Rain must not enter under the front of a trunk lid, and this strip covers the joint. Take the middle of the lid's lower edge as datum. The lid's wood is 812.4 mm long; the body's rim starts 4 mm below the datum, and its face lies 1.2 mm behind the lid's. An overlap of 9 mm or more is wanted, but fittings on the body begin 16 mm below the datum and a lock fitting on the lid begins 28 mm above it. Two latch catches are riveted through the strip with 4 mm rivets at x = ±294 and ±310 mm, 11.5 mm up, and corner clasps with 1.8 mm nails at x = ±351.5 mm, 9.5 mm up. People lift the lid by the strip, and may pull its free edge outward with 50 N over 80 mm. One per trunk, 200 a year.

Fingers set the thickness. The strip hangs 14.5 mm below the lid, which gives an overlap of 10.5 mm and stays clear of the fittings beneath. A pull of 50 N over 80 mm bends it at the tacks, which lie up to 34 mm above the free edge: 50 x 34 / (80 x 0.8²/6) = 199 MPa at 0.8 mm. That is near the yield of mild steel, so it is to be tested. At 0.4 mm it would be four times as much, and the edge would stay bent.

So it is a flat strip of DC01 steel, 812.4 x 42 x 0.8 mm, which ends just below the lock fitting. Four 4.2 mm holes take the catch rivets and two of 2.2 mm the clasp nails. Between the catches, eight tack holes of 1.5 mm, 56 mm apart and staggered in two rows, hold it to the wood.

It is laser cut, its edges are linished for the fingers, and it is painted against rust.

The model, in CadQuery:

```python
"""Front valance. The origin is the middle of its lower edge, 14.5 mm below the lid's; y runs up and z outward."""

import cadquery as cq

LENGTH = 810
OVERHANG = 1.2  # the lid is so much larger all round, so that the valance clears the body
CANVAS = 0.5
VALANCE_H, VALANCE_T = 42, 0.8
VALANCE_TACKS = [(s * u, v) for s in (-1, 1) for u, v in ((28, 22), (84, 34), (140, 22), (196, 34))]
CLASP_NAILS = [(24, 56), (46, 55)]
NAIL_HOLE = 2.2
TACK_HOLE = 1.5
PIN_D = 4
PLAY = 0.2
LATCH_X = 302
BOSS_V = 26
KEEPER_RIVETS = [(-8, BOSS_V), (8, BOSS_V), (0, 56)]

half, (up, back) = LENGTH / 2 + OVERHANG, CLASP_NAILS[0]
clasps = [(end * (half + CANVAS + VALANCE_T - back), up) for end in (-1, 1)]
rivets = [(x + u, v) for x in (-LATCH_X, LATCH_X) for u, v in KEEPER_RIVETS if v < VALANCE_H]

result = (
    cq.Workplane("XY")
    .box(2 * half, VALANCE_H, VALANCE_T, centered=(True, False, False))
    .faces(">Z")
    .workplane(origin=(0, 0, 0))
    .pushPoints(rivets)
    .hole(PIN_D + PLAY)
    .pushPoints(clasps)
    .hole(NAIL_HOLE)
    .pushPoints(VALANCE_TACKS)
    .hole(TACK_HOLE)
)
```
